A tracked fire robot has a removable sheet nose. Its lower edge needs something solid on the hull to screw to.

- The hull floor ends in an upright lip, 6 mm thick and 444 mm wide. Take the lip's top edge as height zero.
- The nose plate is 3 mm thick. It starts 4 mm above the lip, and its back face is flush with the lip's back face.
- The plate's flat front is 372 mm wide, then folds back at 45°.
- Two M6 screws, 12 mm long, come through the plate 30 mm up and 344 mm apart.
- Someone leaning on the nose pushes each screw back with 300 N.
- The bay behind is wet.
- 60 a year.

The two back faces are flush, so a flat bar can lie against both and needs no joggle. I laser-cut it from 6 mm S235, which welds to the floor and gives the M6 screws a full 6 mm of thread without loose nuts in a wet bay.

It is 368 mm long, which keeps it inside the plate's folds. It is 70 mm high: 23 mm laps the lip for welding and 47 mm stands above it, so the screws have 14 mm of metal over them.

Each 300 N push acts 30 mm above the lip. Counting only 40 mm of bar width, the stress is 300 × 30 / (40 × 6² / 6) = 38 MPa, far below yield. The corners are rounded to 3 mm.

The model, in CadQuery:

```python
"""Nose bar, drawn where it sits on the robot: x points back, y across and z up. The lip's top edge, the brief's zero, is at z = 368, and the two flush back faces are at x = -597."""

import cadquery as cq

SIDES = (-1, 1)
FLOOR_T = 6
NOSE_X = -600
NOSE_T = 3
NOSE_SCREWS = [(side * 172, 398) for side in SIDES]


def make_nose_bar():
    return (
        cq.Workplane("YZ", origin=(NOSE_X + NOSE_T, 0, 0))
        .polyline([(-184, 345), (184, 345), (184, 415), (-184, 415)])
        .close()
        .extrude(FLOOR_T)
        .edges("|X")
        .fillet(3)
        .faces(">X")
        .workplane(origin=(0, 0, 0))
        .pushPoints(NOSE_SCREWS)
        .hole(6)
    )


result = make_nose_bar()
```
